A folding arm of a drone turns on this pin, and the pin also keeps the hinge's spring cartridge shut. Heights are from the lower face of the cartridge's flanged bush.

The plastic bush has a 6 mm bore from 0 to 4 mm. A steel cam with a 6 mm bore closes the cartridge; its top face lies at 32.7 mm, and a DIN 6799 clip, size 5 and 0.7 mm thick, rests on it. Below the bush the body's fork has a seat, 10 mm across, that reaches at least down to −4.6 mm. The pin has to find its lower support there.

The spring pulls the pin with up to 330 N while the arm folds. Full thrust on the longest arm, 9.6 N m, is shared by two seats 29 mm apart, so the lower one pushes sideways with another 330 N. The arm turns through 120 degrees, in rain and dust. 3,200 a year.

One turned piece can do both jobs if its head is the lower journal. The head is 9.97 mm across and 4.1 mm long. It fills the fork's seat, and its shoulder holds the bush's flange. The shank is 5.97 mm, a running fit in the bush.

Bending decides the material. The side force acts at the middle of the head, about 4 mm from the middle of the bush: 330 N x 4 mm on a 5.97 mm shank is about 65 MPa. At the clip's groove, 5 mm across, 330 N of spring pull makes 17 MPa. Aluminium 7075-T6 carries both with ease and saves weight against steel. Hard anodising gives the bush a surface that lasts.

The groove is 0.75 mm wide for the 0.7 mm clip, and 1.3 mm of shank stands beyond it to back the clip up. In all the pin is 38.8 mm long, with chamfers at both ends for assembly.

The part in CadQuery (millimetres):

```python
"""Hinge pin. Here z = 0 is the middle of the arm's knuckle, 11.7 above the lower face of the bush."""

import cadquery as cq

CAN_Z = -10.7
CAM_FLANGE_Z = 19
CAM_FLANGE_T = 2
BUSH_FLANGE_T = 1
HINGE_PIN_D = 6
HINGE_HEAD_D = 10
HINGE_PIN_PLAY = 0.03
HINGE_PIN_Z = -15.8
HINGE_PIN_TOP = 23
HINGE_CLIP = (5, 11, 0.7)
HINGE_HEAD_Z = CAN_Z - BUSH_FLANGE_T
HINGE_CLIP_Z = CAM_FLANGE_Z + CAM_FLANGE_T


def hinge_pin_profile():
    """From the tip down to the head's end."""
    (groove, _, width), r, head = HINGE_CLIP, (HINGE_PIN_D - HINGE_PIN_PLAY) / 2, (HINGE_HEAD_D - HINGE_PIN_PLAY) / 2
    high, low = HINGE_CLIP_Z + width, HINGE_CLIP_Z - 0.05
    return [
        (r - 0.3, HINGE_PIN_TOP),
        (r, HINGE_PIN_TOP - 0.3),
        (r, high),
        (groove / 2, high),
        (groove / 2, low),
        (r, low),
        (r, HINGE_HEAD_Z),
        (head, HINGE_HEAD_Z),
        (head, HINGE_PIN_Z + 0.5),
        (head - 0.5, HINGE_PIN_Z),
    ]


def make_hinge_pin():
    return (
        cq.Workplane("XZ")
        .polyline([(0, HINGE_PIN_TOP), *hinge_pin_profile(), (0, HINGE_PIN_Z)])
        .close()
        .revolve(360, (0, 0, 0), (0, 1, 0))
    )


result = make_hinge_pin()
```
